This part carries one drive wheel of a 19.5 kg indoor robot, so that the gearmotor behind it feels only torque. We need 10 a year.

Datum: the inner face of the 2.5 mm side wall, outboard positive, on the axle's line.
- Two sealed bearings, 12 × 28 × 8, centred at −6.5 and +6.5. Two 5 mm spacers, one between the inner rings and one between the outer, keep them apart.
- Wheel load 96 N, acting at +32.5; allow three times that for sills.
- The wall has a round-bottomed slot 38.3 wide, open upward. The whole drive is passed in through a 65 mm hole above it.
- The motor bell ends at −8 with a 40 mm bore. A 1.5 mm retaining ring inside it closes the bearings at −10.5. Its flange has four M4 threads on a 54 mm circle, at 25, 155, 205 and 335° from the horizontal, and two 3.4 mm holes at 0 and 180°.
- The turning hub starts at +15.5.

Bell and housing must stay together when the drive is off the wall.

The wheel overhangs both bearings, so the outer one sees 96 × 39/13 = 288 N, or 864 N on a sill. What matters is that the two seats line up.

I turn the housing from 6061 and bore both seats in one chucking, 27.99 mm through 21 mm of depth. The bearings go in from the motor's side, up to a 2 mm lip with a 24 mm bore at the outboard end. The bell's ring closes the other end.

A 64 mm flange, 8 mm thick, lies against the inside of the wall and still passes the 65 mm hole. The 38 mm boss goes through the slot and ends at +12.5, 3 mm short of the hub. As the slot is open upward, the clamped flange carries the wheel load, not the boss.

A 39.95 mm register, 2.5 mm long, centres the bell. Four 4.5 mm holes let the wall screws reach the bell's threads, and two M3 threads hold bell and housing together on the bench.

CAD program (FreeCAD, mm):

```python
"""Bearing housing.

z runs outboard along the axle from the housing's inboard end, which lies at -10.5 from the wall's inner face; x is horizontal.
HOUSING_X (that end) and WALL_X (the wall's outer face) count from the robot's middle.
"""

import math
import FreeCAD as App
import Part
from FreeCAD import Vector


def sin(degrees):
    return math.sin(math.radians(degrees))


def cos(degrees):
    return math.cos(math.radians(degrees))


UP = Vector(0, 0, 1)
CLEAR = {2: 2.4, 2.5: 2.9, 3: 3.4, 4: 4.5, 5: 5.5}
PRESS = 0.01  # the bearing seats are M7
SLIP = 0.05
FRAME_T = 2.5
WALL_X = 144
WHEEL_BEARING = (12, 28, 8)
WHEEL_SPACER_L = 5
HOUSING_X, HOUSING_PILOT, HOUSING_BOSS, FLANGE_D, FLANGE_PCD = 131, 40, 38, 64, 54
FLANGE_ANGLES = (25, 155, 205, 335)
BELL_SCREW_ANGLES = (0, 180)


def polar(r, angle, z=0):
    """A point at an angle from +x."""
    return Vector(r * cos(angle), r * sin(angle), z)


def through(at, d, depth):
    """A cutter for a hole up from a point, 0.5 longer at both ends."""
    return Part.makeCylinder(d / 2, depth + 1, at - UP * 0.5, UP)


def contour(steps, edge, way):
    """(radius, z) along the steps, with the edges that stand out chamfered. way: 1 outside, -1 in a bore."""
    points, z0 = [], 0
    for k, (d, z1) in enumerate(steps):
        rises = [(d - steps[j][0]) * way / 2 if 0 <= j < len(steps) else math.inf for j in (k - 1, k + 1)]
        c0, c1 = (min(edge if math.isinf(rise) else 0.3, rise / 2) if rise > 0 else 0 for rise in rises)
        if c0:
            points.append((d / 2 - way * c0, z0))
        points += [(d / 2, z0 + c0), (d / 2, z1 - c1)]
        if c1:
            points.append((d / 2 - way * c1, z1))
        z0 = z1
    return points


def section(outside, inside, edge=0.5):
    """The half section of a turned piece."""
    points = [Vector(r, 0, z) for r, z in contour(outside, edge, 1) + contour(inside, edge, -1)[::-1]]
    return Part.Face(Part.makePolygon(points + points[:1]))


BEARINGS_L = 2 * WHEEL_BEARING[2] + WHEEL_SPACER_L
PILOT_L, FLANGE_END = 2.5, WALL_X - FRAME_T - HOUSING_X
FLANGE_BOLTS = [polar(FLANGE_PCD / 2, a, PILOT_L) for a in FLANGE_ANGLES]
# steps of (diameter, z at which it ends), from z = 0
OUTSIDE = [(HOUSING_PILOT - SLIP, PILOT_L), (FLANGE_D, FLANGE_END), (HOUSING_BOSS, BEARINGS_L + 2)]
INSIDE = [(WHEEL_BEARING[1] - PRESS, BEARINGS_L), (24, BEARINGS_L + 2)]
BELL_BOLTS = [polar(FLANGE_PCD / 2, a, PILOT_L) for a in BELL_SCREW_ANGLES]  # they clock the bell, and keep the drive in one piece while it's off the side wall
HOUSING_HOLES = [*[through(p, CLEAR[4], FLANGE_END - PILOT_L) for p in FLANGE_BOLTS],
                 *[through(p, 3, FLANGE_END - PILOT_L) for p in BELL_BOLTS]]  # tapped M3

housing = section(OUTSIDE, INSIDE).revolve(Vector(0, 0, 0), UP, 360)

result = housing.cut(HOUSING_HOLES)
Part.show(result)
```
